Datum: swing axis and underside of the feet; forward is −x.
- Fixed foot of a robot arm; carries the swing reducer and houses cables. 1,000 a year, indoors, dusty.
- Floor: three M16 bolts on a 460 mm circle at 62°, 180° and 298°; 26 mm guide sleeves enter 8 mm at 62° and 298°.
- Reducer: 170 mm face at height 100, 100 mm spigot, nine M12 on 142 mm from below, 65 mm cable tube. Oil drains through it at radius 68, 100°. Tilt 3,920 Nm.
- Under the reducer's 4 mm spigot lies the cable tube's flange, 100 mm across and 5 mm thick. A 5 mm dowel at radius 45, 0° passes it into the base.
- Turning over the base: the reducer's case, 250 mm across, from height 106 up, and the frame from height 160 up.
- Rear panel: 278 x 144 mm at x = 236, centre height 78.
- Bottom cover: 284 mm, six M5 on 264 mm.
- Stop pin: x = 209, height 158, slides ±35 mm; foot 60 x 32 x 12; 13 kN sideways. Keeper on four M10.
- Inside: a cable coil 365 mm across.
- Ahead, beyond y = 85: a 200 mm wide arm, pivoted at x = −150, height 445, swings down to 156° from upright.

The part is a hollow drum with a flat seat, three feet and a rear tunnel, so I cast it in iron in sand. One core forms the whole room. It is held and cleared through the 240 mm hole below and the 240 x 104 mm rear mouth.

Walls are 13 mm. The reducer's seat is 22 mm thick, and so are the feet. Tilt of 3,920 Nm over the shortest lever between feet, 338 mm, pulls 11.6 kN on one bolt.

The drum's radius is 228 mm, which leaves room for the cable coil. Its front is trimmed to a cone of radius 212 that leans back 18°, so that the arm passes.

Under the stop pin the roof goes down to height 130, which keeps the M10 threads blind. The oil leaves by a drilled way inside a rib, so it never enters the cable room.

The model, in CadQuery:

```python
"""Base."""

import math
import cadquery as cq

DRAFT, STOCK = 2, 3  # on sand castings
DOWEL_SLOT = (7, 5.02)
NOTCH_W, NOTCH_DEPTH, NOTCH_LENGTH = 2, 1.5, 10  # zero marks
THREAD = {5: (0.8, 5.5, 10), 10: (1.5, 11, 18), 12: (1.75, 13.5, 20), 16: (2, 17.5, 34)}  # pitch, clearance hole, spot face
SLEEVE_D = 26
SLEEVE_IN_BASE = 8
BASE_R, BASE_PARTING, BASE_TOP, BASE_WALL = 228, 20, 126, 13
BASE_FRONT_R, BASE_FRONT_ARC, BASE_FRONT_LEAN, BASE_BLEND_R = 212, 80, 18, 60  # the front leans back, so that the lower arm passes it up to its stop
COLLAR_R, COLLAR_TOP, WELL_R = 150, 156, 132
TUNNEL_END, TUNNEL_HALF, TUNNEL_BOTTOM, TUNNEL_TOP = 236, 144, 4, 152
TUNNEL_EDGE_R = 14
FOOT_PCD, FOOT_ANGLES, FOOT_REACH, FOOT_T, FOOT_POCKET = 460, (62, 298, 180), 44, 22, 66
BASE_SEAT, BASE_SEAT_UNDER = 100, 78
HATCH_D = 240
HATCH_COVER_D = 284
HATCH_Z = 15
HATCH_PCD = 264
MOUTH_Z, MOUTH_W, MOUTH_H = 78, 240, 104
STOP_X = 209
STOP_Z = 158
STOP_TRAVEL = 35
STOP_PLATE = (52, 178, 15)
STOP_FOOT = (60, 12)
STOP_FLATS = 32
STOP_ROOF = 130
DRAIN_ANGLE, DRAIN_R, DRAIN_Z, DRAIN_D, DRAIN_RIB, DRAIN_RING = 100, 68, 88, 8, 24, (10, 2)
OIL_WAY, TAPER_PLUG, SKIN = 12, 14, 2  # drill, thread, and the most that the cast face stands over the plug
ZERO_1_ANGLE = 120
REAR_SCREW_Y = (-121, 63, 126)
REAR_SCREW_RISE = 62
FOAM_SQUEEZED = 2
REAR_GASKET_W = 6
BASE_PLUG_AT = (25, -199, 117)
REDUCER_1 = dict(carrier=170, spigot=100, output=(142, 9, 12), pin=45, tube=65)
SPIGOT_T = 4
TUBE_FLANGE_T = 5
CLEAR = 0.01  # by which every cutter stands over its face


def sin(angle):
    return math.sin(math.radians(angle))


def cos(angle):
    return math.cos(math.radians(angle))


def tan(angle):
    return math.tan(math.radians(angle))


def polar(r, angle, about=(0, 0)):
    return about[0] + r * cos(angle), about[1] + r * sin(angle)


def circle_of(pcd, count, first=0):
    return [polar(pcd / 2, first + 360 * k / count) for k in range(count)]


def corners_of(x, y, about=(0, 0)):
    return [(about[0] + i * x, about[1] + j * y) for i, j in ((1, 1), (-1, 1), (-1, -1), (1, -1))]


def oblong(length, width, r, about=(0, 0)):
    return [(x, y, r) for x, y in corners_of(length / 2, width / 2, about)]


def facing(way, x=0, y=0, z=0):
    """The plane through x, y, z that looks along way. Its own x is the link's x, or the link's y if it looks along x."""
    normal = tuple((way[1] == axis) * (1 if way[0] == "+" else -1) for axis in "XYZ")
    return cq.Plane((x, y, z), (0, 1, 0) if way[1] == "X" else (1, 0, 0), normal)


def turned(angle, x=0, y=0, z=0):
    """The level plane through x, y, z whose own x points along angle."""
    return cq.Plane((x, y, z), (*polar(1, angle), 0), (0, 0, 1))


def rounded(points):
    """A closed polygon of (u, v) or (u, v, radius) as corners (start, middle of the arc or None, end)."""
    out = []
    for k, point in enumerate(points):
        here = cq.Vector(point[0], point[1], 0)
        if len(point) == 2 or not point[2]:
            out.append((here, None, here))
            continue
        before, after = points[k - 1], points[(k + 1) % len(points)]
        back = (cq.Vector(before[0], before[1], 0) - here).normalized()
        on = (cq.Vector(after[0], after[1], 0) - here).normalized()
        half = back.getAngle(on) / 2
        reach = point[2] / math.tan(half)
        middle = here + (back + on).normalized() * (point[2] / math.sin(half) - point[2])
        out.append((here + back * reach, middle, here + on * reach))
    return out


def outline(points, plane="XY", height=0):
    """The closed wire of a polygon with rounded corners, at a height over its plane."""
    turns = rounded(points)
    last = turns[0][0]
    wire = cq.Workplane(plane).workplane(offset=height).moveTo(last.x, last.y)
    for start, middle, end in turns:
        if (start - last).Length > 1e-6:
            wire = wire.lineTo(start.x, start.y)
        if middle is not None:
            wire = wire.threePointArc((middle.x, middle.y), (end.x, end.y))
        last = end
    return wire.close()


def spun(points):
    """The solid that a profile of (radius, height) sweeps about z."""
    return outline(points, "XZ").revolve(360, (0, 0, 0), (0, 1, 0))


def sides(points):
    """The outward direction of each side of a polygon."""
    ends = list(zip(points, [*points[1:], points[0]]))
    turn = math.copysign(1, sum(a[0] * b[1] - a[1] * b[0] for a, b in ends))
    return [cq.Vector(b[1] - a[1], a[0] - b[0], 0).normalized() * turn for a, b in ends]


def inset(points, by):
    """The polygon with every side moved inward; its corner radii follow."""
    ways, out = sides(points), []
    turn = math.copysign(1, sum(ways[k - 1].cross(way).z for k, way in enumerate(ways)))
    for k, point in enumerate(points):
        a, b = ways[k - 1], ways[k]
        moved = cq.Vector(point[0], point[1], 0) - (a + b) * (by / (1 + a.dot(b)))
        radius = max(point[2] - by * math.copysign(1, a.cross(b).z * turn), 0.5) if len(point) > 2 and point[2] else 0
        out.append((moved.x, moved.y, radius))
    return out


def prism(points, low, high, plane="XY", draft=0):
    """An outline raised from low to high over a plane; with draft it narrows on its way."""
    near = outline(points, plane, low)
    if not draft:
        return near.extrude(high - low)
    far = outline(inset(points, abs(high - low) * tan(draft)), plane, high)
    return cq.Workplane(obj=cq.Solid.makeLoft([near.val(), far.val()], True))


def rod(plane, points, d, low, high):
    """Cylinders between two heights over a plane."""
    return cq.Workplane(plane).workplane(offset=low).pushPoints(points).circle(d / 2).extrude(high - low)


def at_points(tool, plane, points):
    shape = tool.val()
    return cq.Workplane(plane).pushPoints(points).eachpoint(lambda loc: shape.moved(loc), True)


def faced(plane, shape, over=STOCK + 1):
    """An open face inside an outline."""
    return prism(shape, 0, over + CLEAR, plane)


def pocket(plane, shape, depth, over=0):
    return prism(shape, -depth, over + CLEAR, plane)


def sunk(plane, points, d, depth, over=0):
    return rod(plane, points, d, -depth, over + CLEAR)


def seat(plane, points, d, depth):
    """A fine bore with a lead-in: H7, or K7 or R7 where that is taken off its size."""
    r, c = d / 2, 0.5 if d > 30 else 0.3
    tool = spun([(0, -depth), (r, -depth), (r, -c), (r + c, 0), (r + c, CLEAR), (0, CLEAR)])
    return at_points(tool, plane, points)


def drilled(plane, points, d, depth):
    """A hole through a wall of that depth."""
    return rod(plane, points, d, -depth - 0.5, CLEAR)


def tapped(plane, points, m, depth, through=False, pitch=0, over=0):
    if through:
        return drilled(plane, points, m, depth)
    pitch = pitch or THREAD[m][0]
    core, deep = round((m - pitch) * 20) / 20, depth + 2 * pitch
    tool = spun([(0, -deep - core / 2 * tan(20)), (core / 2, -deep), (core / 2, -depth), (m / 2, -depth), (m / 2, over + CLEAR), (0, over + CLEAR)])
    return at_points(tool, plane, points)


FEET = [polar(FOOT_PCD / 2, angle) for angle in FOOT_ANGLES]


def from_far(points):
    """Points (x, y) as they lie on a plane that looks down."""
    return [(x, -y) for x, y in points]


def base_tunnel(end_x, wall=0, start=120):
    """The tunnel up to end_x with all its edges rounded, or with wall the room in it."""
    half, top = TUNNEL_HALF, TUNNEL_TOP
    side = [(start + 2, -10), (TUNNEL_END + 60, -10), (TUNNEL_END + 60, 170), (start + 8, 170), (start, BASE_PARTING)]
    end = [(1 - half, TUNNEL_BOTTOM), (half - 1, TUNNEL_BOTTOM), (half, BASE_PARTING), (half - 4, top), (4 - half, top), (-half, BASE_PARTING)]
    core = (
        outline(inset(side, TUNNEL_EDGE_R), "XZ").extrude(2 * half, both=True)
        .intersect(outline(inset(end, TUNNEL_EDGE_R), "YZ").extrude(2 * TUNNEL_END))
    )
    skin = core.solids().val().shell([], TUNNEL_EDGE_R - wall)
    outer = max(skin.Shells(), key=lambda shell: shell.Area())
    return cq.Workplane(obj=cq.Solid.makeSolid(outer)).intersect(cq.Workplane("YZ").rect(1000, 1000).extrude(end_x))


def foot_pocket(angle, wall=0):
    shape = oblong(160 + 2 * wall, FOOT_POCKET + 2 * wall, 26 + wall, (FOOT_PCD / 2 + 50, 0))
    return prism(shape, 0 if wall else FOOT_T + 2, BASE_TOP + 10, turned(angle), -DRAFT)


def base_drum(profile, shoulder_r, wall=0):
    """The drum, or with wall the room in it. Its front is trimmed to a cone about axis 1, which runs out in two flat flanks."""
    half = BASE_FRONT_ARC / 2
    tip = -BASE_FRONT_R / cos(half), 0
    wedge = [(*tip, BASE_FRONT_R), *(polar(5 * BASE_R, side * (90 - half), tip) for side in (1, -1))]

    def flank_end(edge):
        middle = edge.positionAt(0.5)
        return edge.BoundingBox().zlen > BASE_TOP / 2 and middle.x < 0 and math.hypot(middle.x, middle.y) > BASE_FRONT_R

    def shoulder(edge):
        middle = edge.positionAt(0.5)
        return edge.geomType() != "LINE" and middle.z > BASE_SEAT and math.hypot(middle.x, middle.y) > COLLAR_R + 10

    return (
        spun(profile)
        .intersect(prism(inset(wedge, wall / cos(BASE_FRONT_LEAN)), BASE_PARTING, COLLAR_TOP + 1, draft=BASE_FRONT_LEAN))
        .edges().filter(flank_end).fillet(BASE_BLEND_R - wall)
        .edges().filter(shoulder).fillet(shoulder_r)
    )


def base_outside():
    tip = FOOT_PCD / 2 + FOOT_REACH
    rim_r, rim_z = HATCH_COVER_D / 2 + 2, HATCH_Z - 2
    base = (
        base_drum([(0, BASE_PARTING), (BASE_R, BASE_PARTING), (BASE_R - 3, BASE_TOP - 8), (COLLAR_R + 1, BASE_TOP, 6), (COLLAR_R, COLLAR_TOP, 3), (0, COLLAR_TOP)], 18)
        .union(base_tunnel(TUNNEL_END + STOCK))
        .union(spun([(0, BASE_PARTING), (rim_r, BASE_PARTING), (rim_r - (BASE_PARTING - rim_z) * tan(DRAFT), rim_z), (0, rim_z)]))
        .union(prism(oblong(*STOP_PLATE[:2], 8, (STOP_X, 0)), TUNNEL_TOP - 4, STOP_Z + 2, draft=DRAFT))
        .cut(spun([(0, BASE_SEAT + 2), (WELL_R - 2, BASE_SEAT + 2, 4), (WELL_R, COLLAR_TOP + 1), (0, COLLAR_TOP + 1)]))
    )
    toe = [(180, -FOOT_REACH - 12, 8), (tip, 4 - FOOT_REACH, 34), (tip, FOOT_REACH - 4, 34), (180, FOOT_REACH + 12, 8)]
    for angle in FOOT_ANGLES:
        # a toe is widest at the parting and narrows both ways
        foot = prism(toe, BASE_PARTING, -2, turned(angle), DRAFT).union(prism(toe, BASE_PARTING, FOOT_T + 2, turned(angle), DRAFT))
        base = base.cut(foot_pocket(angle)).union(foot)
    return base


def base_room():
    w, floor, under = BASE_WALL, BASE_PARTING + BASE_WALL - 1, BASE_SEAT_UNDER - 2
    room = (
        base_drum([(0, floor), (BASE_R - w, floor), (BASE_R - w - 3, BASE_TOP - 8 - w), (WELL_R + w + 2, BASE_TOP - w, 5), (WELL_R + w, BASE_SEAT - w, 10),
                   (98, BASE_SEAT - w - 1, 4), (88, under, 4), (0, under)], 10, w)
        .faces("<Z").edges().fillet(5)
        .union(base_tunnel(TUNNEL_END - 16, w, 152))
    )
    for angle in FOOT_ANGLES:
        room = room.cut(foot_pocket(angle, w + 2))
    return (
        room
        .cut(prism(oblong(80, STOP_PLATE[1] + 10, 10, (STOP_X, 0)), STOP_ROOF, TUNNEL_TOP))
        .cut(prism(corners_of(90, DRAIN_RIB / 2, (DRAIN_R + 80, 0)), under, BASE_TOP, turned(DRAIN_ANGLE), -DRAFT))
        .union(cq.Workplane("XY").circle(HATCH_D / 2).extrude(floor + 1))
        .union(prism(oblong(MOUTH_W, MOUTH_H, 10, (0, MOUTH_Z)), TUNNEL_END - 22, TUNNEL_END + 10, "YZ"))
    )


CENTRE = [(0, 0)]
REAR_SCREWS = [(y, MOUTH_Z + s * REAR_SCREW_RISE) for y in REAR_SCREW_Y for s in (1, -1)]
REAR_RECESS = oblong(MOUTH_W + 2 * REAR_GASKET_W, MOUTH_H + 2 * REAR_GASKET_W, 10 + REAR_GASKET_W, (0, MOUTH_Z))
REAR_FACE = facing("+X", TUNNEL_END)
STOP_SCREWS = corners_of(STOP_PLATE[0] / 2 - 12, STOP_PLATE[1] / 2 - 13)
STOP_FACE, BASE_PLUG_FACE = facing("+Z", STOP_X, 0, STOP_Z), facing("+Z", *BASE_PLUG_AT)
UNDERSIDE, HATCH_FACE = facing("-Z"), facing("-Z", z=HATCH_Z)
SEAT_FACE, SEAT_UNDER = facing("+Z", z=BASE_SEAT), facing("-Z", z=BASE_SEAT_UNDER)
OUTPUT_SCREWS = circle_of(*REDUCER_1["output"][:2])
STUDS = from_far([polar(REDUCER_1["output"][0] / 2, angle) for angle in (260, 340)])
DRAIN_MOUTH = facing("+Z", *polar(DRAIN_R, DRAIN_ANGLE), BASE_SEAT)
DRAIN_FACE = cq.Plane((*polar(BASE_R - 3, DRAIN_ANGLE), DRAIN_Z), (0, 0, 1), (*polar(1, DRAIN_ANGLE), 0))
RING_BORE, RING_CORD = DRAIN_RING

BASE_CUTS = [
    # feet
    *[faced(cq.Plane((*foot, 0), (*polar(1, angle), 0), (0, 0, -1)), oblong(2 * FOOT_REACH + 12, 2 * FOOT_REACH + 28, 18, (-4.5, 0)))
      for foot, angle in zip(FEET, FOOT_ANGLES)],
    # guide sleeves
    seat(UNDERSIDE, from_far(FEET[:2]), SLEEVE_D, SLEEVE_IN_BASE),
    # foot bolts
    drilled(UNDERSIDE, from_far(FEET), THREAD[16][1], FOOT_T + 2),
    # land of the bottom cover, and its screws
    sunk(HATCH_FACE, CENTRE, HATCH_COVER_D + 8, 0, HATCH_Z - TUNNEL_BOTTOM),
    tapped(HATCH_FACE, circle_of(HATCH_PCD, 6, 30), 5, BASE_PARTING + BASE_WALL - HATCH_Z, through=True),
    # heads of the reducer screws
    sunk(SEAT_UNDER, from_far(OUTPUT_SCREWS), THREAD[12][2], 0, STOCK),
    # clips and earth
    sunk(SEAT_UNDER, STUDS, 16, 0, STOCK),
    tapped(SEAT_UNDER, STUDS, 5, 11),
    # face of reducer 1
    sunk(SEAT_FACE, CENTRE, REDUCER_1["carrier"] + 6, 0, STOCK),
    # cable way
    sunk(SEAT_FACE, CENTRE, REDUCER_1["tube"] + 1, BASE_SEAT - BASE_SEAT_UNDER + 3),
    # pilot of reducer 1
    seat(SEAT_FACE, CENTRE, REDUCER_1["spigot"], SPIGOT_T + TUBE_FLANGE_T),
    # reducer screws
    drilled(SEAT_FACE, OUTPUT_SCREWS, THREAD[12][1], BASE_SEAT - BASE_SEAT_UNDER),
    # slot of the dowel: it points at the pilot, which centres the piece, so that its own dowel only clocks it
    pocket(facing("+Z", z=BASE_SEAT - SPIGOT_T - TUBE_FLANGE_T), oblong(*DOWEL_SLOT, DOWEL_SLOT[1] / 2, (REDUCER_1["pin"], 0)), 6),
    # drain
    drilled(DRAIN_MOUTH, CENTRE, DRAIN_D, BASE_SEAT - DRAIN_Z),
    # groove of the O-ring, which squeezes it by a fifth
    cq.Workplane(DRAIN_MOUTH).workplane(offset=-0.8 * RING_CORD)
    .circle(RING_BORE / 2 + 1.3 * RING_CORD).circle(RING_BORE / 2 - 0.1 * RING_CORD).extrude(0.8 * RING_CORD + CLEAR),
    # zero mark
    pocket(turned(ZERO_1_ANGLE, *polar(COLLAR_R - 3, ZERO_1_ANGLE), COLLAR_TOP), oblong(NOTCH_LENGTH, NOTCH_W, NOTCH_W / 2), NOTCH_DEPTH, 1),
    # washers of the foot bolts
    sunk(facing("+Z", z=FOOT_T), FEET, THREAD[16][2], 0, STOCK),
    # screw plug
    sunk(BASE_PLUG_FACE, CENTRE, 20, 0, 5),
    tapped(BASE_PLUG_FACE, CENTRE, 12, BASE_WALL + 1, through=True),
    # pad and pocket of the stop pin, and its keeper
    faced(STOP_FACE, oblong(STOP_PLATE[0] + 2, STOP_PLATE[1] + 2, 0)),
    pocket(STOP_FACE, oblong(STOP_FLATS + 0.4, STOP_FOOT[0] + 2 * STOP_TRAVEL + 1, 7), STOP_FOOT[1] + 0.2),
    tapped(STOP_FACE, STOP_SCREWS, 10, 18),
    # rear face, recess of the gasket, rear plate
    faced(REAR_FACE, oblong(2 * TUNNEL_HALF + 4, TUNNEL_TOP - TUNNEL_BOTTOM + 4, 0, (0, MOUTH_Z))),
    pocket(REAR_FACE, REAR_RECESS, FOAM_SQUEEZED),
    tapped(REAR_FACE, REAR_SCREWS, 5, 12),
]
# a drilled way with the thread of a taper plug, which needs no spot face
BASE_JIG_CUTS = [
    sunk(DRAIN_FACE, CENTRE, OIL_WAY, BASE_R - DRAIN_R + 2, SKIN),
    tapped(DRAIN_FACE, CENTRE, TAPER_PLUG, 11, pitch=1.5, over=SKIN),
]

tools = cq.Workplane("XY").newObject([tool for cut in BASE_CUTS + BASE_JIG_CUTS for tool in cut.vals()])
result = base_outside().cut(base_room()).cut(tools)
```
